A gantry's end frame has two posts and a cross beam, all of 80 x 80 x 4 mm steel tube. A brace in each upper corner stiffens the frame and shortens the beam's free span of 2,660 mm.

Requirements, from the corner where the post's inner face meets the beam's underside:
- Join these two faces, which stand at 90 degrees, for good.
- Stay within 600 mm of the corner along both faces, to keep the opening free.
- Carry half of the 1,900 N that hangs near the middle of the beam, should the brace take all of it.
- Lie flush with the tubes' 80 mm wide sides, where other members bolt on.
- Suit a dry hall. Yearly need: 24.

A 45-degree brace treats post and beam alike and has the same mitre at both ends, so one saw setting cuts it. Its axis meets each face 470 mm from the corner; with the tube's width it reaches 527 mm, inside the 600 mm allowed. The beam's free span falls to 2,660 - 2 x 470 = 1,720 mm.

I use the frame's own 80 x 80 x 4 tube in S235. It lies flush on both sides and welds wall to wall. Strength is no issue: 950 N at 45 degrees is 1,340 N along the brace, about 1 MPa on some 1,170 mm² of steel.

Welding closes both ends, so a 5 mm hole halfway along, on the side toward the corner, lets the hot air out.

The model, in build123d:

```python
"""Knee brace. The origin is the middle of its axis, which runs along z; the corner of post and beam lies 332 mm away, toward -x."""

import math
from build123d import *

X, Y, Z = Vector(1, 0, 0), Vector(0, 1, 0), Vector(0, 0, 1)
HANGING = (Align.CENTER, Align.CENTER, Align.MAX)
POST, POST_WALL, POST_R = 80, 4, 8  # square tube
KNEE_LEG, KNEE_ANGLE = 470, 45
KNEE_LENGTH = KNEE_LEG / math.cos(math.radians(KNEE_ANGLE))
VENT = 5  # lets the air out of a tube while it is welded shut


def pose(at, z=Z, x=None):
    z = Vector(z).normalized()
    return Plane(at, x_dir=x or (Y if abs(z.X) > 0.9 else X), z_dir=z).location


def on(spots, out=Z):
    """Places on a face that looks toward out."""
    return Locations(*[pose(spot, out) for spot in spots])


def drilled(d, depth, lead_in=0):
    Cylinder(d / 2, depth, align=HANGING, mode=Mode.SUBTRACT)
    if lead_in:
        Cone(d / 2, d / 2 + lead_in, lead_in, align=HANGING, mode=Mode.SUBTRACT)


def tube_section(w, h, wall, r):
    with BuildSketch() as section:
        RectangleRounded(w, h, r)
        RectangleRounded(w - 2 * wall, h - 2 * wall, r - wall, mode=Mode.SUBTRACT)
    return section.sketch


def mitre(z, across, bevel=0):
    """Saws off the end of a tube at z."""
    normal = Vector(-math.tan(math.radians(across)), -math.tan(math.radians(bevel)), 1)
    split(bisect_by=Plane((0, 0, z), z_dir=normal), keep=Keep.BOTTOM if z > 0 else Keep.TOP)


POST_TUBE = (POST, POST, POST_WALL, POST_R)

with BuildPart() as brace:
    extrude(tube_section(*POST_TUBE), KNEE_LENGTH, both=True)
    mitre(-KNEE_LENGTH / 2, -KNEE_ANGLE)
    mitre(KNEE_LENGTH / 2, KNEE_ANGLE)
    with on([(-POST / 2, 0, 0)], -X):
        drilled(VENT, POST_WALL)

result = brace.part
```
